- Holds about 65 litres of dirty water on a cleaning robot, under up to 17 kPa of suction. 300 a year.
- Datum: x from the rear axle (nose negative), y from the middle, z from the floor. The deck it stands on is at z 612 and can be cut away under the drain port.
- M6 feet from below: x −360 and −610, y ±260. Spacer sleeves at the feet and a rubber pad under the front can make up for a sloping floor; they reach 2 mm above the deck at x −360, and 9 mm at x −610.
- Rear ports for 50 mm bushings: suction (y −115, z 925), fan (y 115, z 925), drain (y −258, z 635). Level switch, 22 mm: y 185, z 880.
- Through the roof, at x −400, y −115, lifts a 138 × 100 mm basket, 152 mm deep. The lid's four M6 knobs: x −400 ±95, y ±130. The lid lands on their inserts, 3.5 mm above the rim, and so squeezes a 5 mm foam gasket by 30%.
- A filler neck and 44 mm hose pass at x −272, y 272; its plate needs M6 at x −402 and −360.
- The hood's inside falls to z 980 at x −700, lower at the corners.
- Must drain by gravity, all but 0.1 litre.

A large, closed, odd-shaped vessel at 300 a year suits rotomoulding in polyethylene, with a 6 mm wall. The openings are routed afterwards.

Suction decides the shape. On the roof it is 0.448 × 0.628 × 17,000 = 4.8 kN. Flutes 22 mm deep stiffen walls and floor, two hollow columns tie roof to floor, and a 22 mm raised collar stiffens the roof round its mouth.

The mouth is 142 × 334 mm, so the basket lifts out and an arm gets in to clean. Two teeth keep the basket at its end.

The floor falls 1.5° to the back, into a sump that hangs 14 mm below the deck's top and carries the drain port. A 105 mm chamfer clears the hood at the front, and a round notch makes way for the filler.

All ten M6 inserts sit in blind moulded pockets, so the wall stays unbroken behind them.

The part in CadQuery (millimetres):

```python
"""Recovery tank."""

import math
import cadquery as cq

UP = (0, 0, 1)
DOWN = (0, 0, -1)
SIDES = (-1, 1)
PLATE = 3
DECK_Z = 609
DECK_TOP = DECK_Z + PLATE
TANK_WALL, TANK_R = 6, 25
FLUTE_R, FLUTE_DEPTH, FLUTE_EDGE_R, FLUTE_X, FLUTE_Y = 34, 22, 10, (-560, -450), (-185, 0, 185)  # they stiffen the recovery tank against 17 kPa of suction
SMALL_NECK = 16
LARGE_NECK = 44
SEAL_WALL = 3
SMALL_HOLE, LARGE_HOLE = SMALL_NECK + 2 * SEAL_WALL, LARGE_NECK + 2 * SEAL_WALL
DIRTY_TANK, DIRTY_MOUNTS, DIRTY_CHAMFER = (-700, -240, 320, DECK_TOP, 985), [(-360, 260, 2), (-610, 260, 9)], 105
TANK_POCKET = (12, 15)
MOUTH, PORT_Y, PORT_Z, DRAIN = (-400, 142, 334), 115, 925, (-258, 635)
COLUMN_DRAFT = 2
ROOF_COLUMNS, ROOF_COLUMN = (-554, 92), (66, 24)  # two tie the recovery tank's roof to its floor, ahead of the mouth
COLLAR_W, COLLAR_H, COLLAR_R = 49, 22, (8, 4)  # a raised collar stiffens the recovery tank's roof round its mouth
MOUTH_Z = DIRTY_TANK[4] + COLLAR_H
GASKET_GAP = 3.5
TANK_LID_Z = MOUTH_Z + GASKET_GAP
LID_KNOB = (95, 130)
BASKET = (MOUTH[1] - 4, 100, 130 + COLLAR_H)
BASKET_PLAY = 2
TOOTH = (18, 12)
FALL = 1.5
GUTTER = 70
SUMP, SUMP_R = ((-296, -226), 72, (598, 684)), 8  # the gutter ends in a sump that hangs through the deck
FILLER = (-272, 272)
FILLER_NOTCH = (-248, 312, 160)
FILLER_Z = DIRTY_TANK[4] + 1 + PLATE
FILLER_SCREW_X = (-402, -360)


def seat(at, way=UP):
    """A place on a face: z points out of the work, so a screw put here has its shank in it."""
    return cq.Location(cq.Plane(origin=at, normal=way))


def mirrored(points):
    return [(x, side * y) for x, y in points for side in SIDES]


def port(d, at):
    """A hole through the tank's right wall."""
    return cq.Workplane("YZ", origin=at).circle(d / 2).extrude(-(TANK_WALL + 1))


def sharp_edges(part):
    shape = part.val()

    def is_sharp(edge):
        middle = edge.positionAt(0.5)
        a, *others = [face.normalAt(middle) for face in edge.ancestors(shape, "Face").Faces()]
        return any(a.getAngle(b) > math.radians(5) for b in others)

    return part.edges().filter(is_sharp)


def tank_body(size, chamfer_by, inset=0, fall=0):
    x0, x1, half, z0, z1 = size
    lowest, slope = x1 - TANK_R, math.tan(math.radians(fall))
    x0, x1, half, z0, z1, cut = x0 + inset, x1 - inset, half - inset, z0 + inset, z1 - inset, chamfer_by - inset * (2 - math.sqrt(2))
    return (
        cq.Workplane("XZ", origin=(0, -half, 0))
        .polyline([
            (x0, z0 + (lowest - x0) * slope),
            (x1, z0 + (lowest - x1) * slope),
            (x1, z1),
            (x0 + cut, z1),
            (x0, z1 - cut),
        ])
        .close()
        .extrude(-2 * half)
        .edges()
        .fillet(TANK_R - inset)
    )


def column(length, width, z0, z1):
    """The two drafted cores that meet half way up a tank."""
    middle = (z0 + z1) / 2
    core = (
        cq.Workplane(origin=(0, 0, middle))
        .slot2D(length, width, 90)
        .extrude((z1 - z0) / 2 + 10, taper=-COLUMN_DRAFT)
    )
    return core.union(core.rotate((0, 0, middle), (1, 0, middle), 180))


def insert_bosses(seats, inset):
    """The wall runs unbroken over each insert."""
    d, depth = TANK_POCKET[0] + 2 * inset, TANK_POCKET[1] + inset
    boss = cq.Workplane(origin=(0, 0, -depth)).circle(d / 2).extrude(depth + 2)
    if inset:
        boss = boss.faces("<Z").edges().fillet(inset)
    return cq.Compound.makeCompound([boss.val().moved(place) for place in seats])


def routed_mouth():
    """The mouth with the basket's bay at its left end."""
    (x, length, width), bay = MOUTH, BASKET[1] / 2 + BASKET_PLAY - PORT_Y
    half, tip = length / 2, length / 2 - TOOTH[0]
    edge = [(half, -width / 2, 18), (half, bay, 12), (tip, bay, 4), (tip, bay + TOOTH[1], 4), (half, bay + TOOTH[1], 8), (half, width / 2, 20)]
    corners = [(x + a, y, r) for a, y, r in edge] + [(x - a, y, r) for a, y, r in edge[::-1]]
    sketch = cq.Sketch().polygon([(a, b) for a, b, r in corners + corners[:1]])
    for a, b, r in corners:
        sketch = sketch.reset().vertices(cq.selectors.NearestToPointSelector((a, b, 0))).fillet(r)
    return sketch.reset()


def fluted_tank(inset=0):
    x0, x1, half, z0, z1 = DIRTY_TANK
    out, r = FLUTE_R - FLUTE_DEPTH, FLUTE_R + inset
    walls = [(x0 - out, y) for y in FLUTE_Y] + [(x1 + out, y) for y in FLUTE_Y[:-1]] + mirrored([(x, half + out) for x in FLUTE_X])
    (a, b), width, (low, high) = SUMP
    cores = column(ROOF_COLUMN[0] + 2 * inset, ROOF_COLUMN[1] + 2 * inset, z0, z1)

    flute_r, end_r = r + 0.5, r - 2
    floor_flute = (
        cq.Workplane("XZ")
        .moveTo(x0 - x1 - inset, 0)
        .lineTo(x0 - x1 - inset, flute_r)
        .lineTo(inset - end_r, flute_r)
        .tangentArcPoint((inset, flute_r - end_r), relative=False)
        .lineTo(inset, 0)
        .close()
        .revolve(360, (0, 0, 0), (1, 0, 0))
        .translate((TANK_R - GUTTER, 0, -out))
        .rotate((0, 0, 0), (0, 1, 0), FALL)
    )

    sump = (
        cq.Workplane(origin=((a + b) / 2, DRAIN[0], (low + high) / 2))
        .box(b - a - 2 * inset, width - 2 * inset, high - low - 2 * inset)
        .edges()
        .fillet(max(SUMP_R - inset, 3))  # the melt gathers in tight corners
    )

    grow = COLLAR_W - inset
    collar = (
        cq.Workplane(origin=(MOUTH[0], 0, z1 - 20))
        .rect(MOUTH[1] + 2 * grow, MOUTH[2] + 2 * grow)
        .extrude(MOUTH_Z - inset - (z1 - 20))
        .edges("|Z")
        .fillet(20 + grow)
        .faces(">Z")
        .edges()
        .fillet(COLLAR_R[0] - inset)
    )

    below = cq.Workplane(origin=(0, 0, z0 - 10))
    tank = (
        tank_body(DIRTY_TANK, DIRTY_CHAMFER, inset, FALL)
        .cut(below.pushPoints(walls).circle(r).extrude(z1 - z0 + 20))
        .cut(below.pushPoints([FILLER_NOTCH[:2]]).circle(FILLER_NOTCH[2] / 2 + inset).extrude(z1 - z0 + 20))
    )
    for y in FLUTE_Y:
        tank = tank.cut(floor_flute.translate((x1 - TANK_R, y, z0)))
    for x, y in mirrored([ROOF_COLUMNS]):
        tank = tank.cut(cores.translate((x, y, 0)))
    tank = sharp_edges(tank).fillet(FLUTE_EDGE_R - inset)
    tank = tank.union(sump).union(collar)
    tank = sharp_edges(tank).fillet(COLLAR_R[1] + inset)
    return tank.cut(insert_bosses(DIRTY_INSERTS, inset))


def tank_mounts(size, mounts):
    return [seat((x, side * y, size[3] + lift), DOWN) for x, y, lift in mounts for side in SIDES]


TANK_KNOBS = [seat((MOUTH[0] + x, y, TANK_LID_Z)) for x, y in mirrored([(k * LID_KNOB[0], LID_KNOB[1]) for k in (-1, 1)])]
FILLER_SEATS = [seat((x, FILLER[1], FILLER_Z - PLATE)) for x in FILLER_SCREW_X]
DIRTY_FEET = tank_mounts(DIRTY_TANK, DIRTY_MOUNTS)
DIRTY_INSERTS = DIRTY_FEET + TANK_KNOBS + FILLER_SEATS
BIG_PORTS = [(DIRTY_TANK[1], -PORT_Y, PORT_Z), (DIRTY_TANK[1], PORT_Y, PORT_Z), (SUMP[0][1], *DRAIN)]  # suction, fan, drain
LEVEL_PORT = (DIRTY_TANK[1], 185, 880)  # dirty full

tank = fluted_tank().cut(fluted_tank(TANK_WALL))
tank = tank.cut(cq.Workplane(origin=(0, 0, MOUTH_Z - 10)).placeSketch(routed_mouth()).extrude(11))
for at in BIG_PORTS:
    tank = tank.cut(port(LARGE_HOLE, at))
tank = tank.cut(port(SMALL_HOLE, LEVEL_PORT))

result = tank
```
